Spray manifolds sit outside a thin steel wafer bowl and spray through its wall. Each needs a rigid, flat seat in that wall.

- The bowl is 380 mm inside and 384 mm outside. Its opening for the seat is 40 × 230 mm with 5 mm corners.
- The manifold's flat face lies 202.5 mm from the bowl's axis.
- Eight nozzles in a row on the centre line, 22 mm apart, reach into the bowl. Their bodies are 11 mm in diameter.
- Eight M4 screws hold the manifold. They stand 14.5 mm to each side of the centre line, at 33 and 99 mm either way from the middle, and enter the seat by 7 mm.
- A gasket of 2 mm square cord, 17 × 171 mm inside its loop, surrounds the nozzles. It should be squeezed by a fifth when the faces meet.
- Splashing deionized water and nitrogen at up to 80 °C must not leak out.
- Make 240 a year; each is joined to the bowl, then electropolished with it.

A 2 mm shell can hold neither threads nor a gasket groove, so a solid block is welded into its opening. It is milled from 316L, to match the bowl.

The thickness follows from the two faces. The outer one must lie at 202.5 mm. The inner one is flat at 189 mm, where its long edges meet the bore: √(190² − 20²) = 188.9 mm. That leaves 13.5 mm.

Each nozzle passes through a 13 mm hole with 1 mm of room all round. The M4 threads are 9 mm deep and blind, so no screw opens a leak into the bowl.

One groove, 3 mm wide and 1.6 mm deep, runs round all eight holes. It squeezes the 2 mm cord by a fifth once metal and manifold touch, however hard the screws are tightened. The screws stand outside it, with 1.5 mm of steel between groove and thread.

The part in CadQuery (millimetres):

```python
"""Manifold pad. Its origin is in the middle of the outer face, 202.5 mm from the bowl's axis; Z points away from the bowl."""

import cadquery as cq

PAD_W = 40
PAD_T = 13.5
GASKET_GROOVE = (3, 1.6)
GASKET_OFFSET = 3
PAD_CORNER, PAD_PORT, PAD_TAP = 5, 13, 9
MANIFOLD_LENGTH = 230
NOZZLES = [(0, 22 * (i - 3.5)) for i in range(8)]
MANIFOLD_SCREWS = [(x, y) for x in (-14.5, 14.5) for y in (-99, -33, 33, 99)]
DRAIN_CORNER = 6


def rounded_block(width, height, radius, depth):
    return cq.Workplane("XY").rect(width, height).extrude(-depth).edges("|Z").fillet(radius)


def gasket_track(size, width, depth):
    """A band that runs round ports of this overall size."""
    outer, inner = (
        rounded_block(size[0] + 2 * reach, size[1] + 2 * reach, DRAIN_CORNER + reach, depth)
        for reach in (GASKET_OFFSET + width / 2, GASKET_OFFSET - width / 2)
    )
    return outer.cut(inner)


def port_row(ports):
    return PAD_PORT, ports[-1][1] - ports[0][1] + PAD_PORT


length = MANIFOLD_LENGTH
ports = NOZZLES
screws = MANIFOLD_SCREWS

pad = (
    rounded_block(PAD_W, length, PAD_CORNER, PAD_T)
    .faces(">Z")
    .workplane(origin=(0, 0, 0))
    .pushPoints(ports)
    .hole(PAD_PORT)
    .faces(">Z")
    .workplane(origin=(0, 0, 0))
    .pushPoints(screws)
    .hole(4, PAD_TAP)
    .cut(gasket_track(port_row(ports), *GASKET_GROOVE))
)

result = pad
```
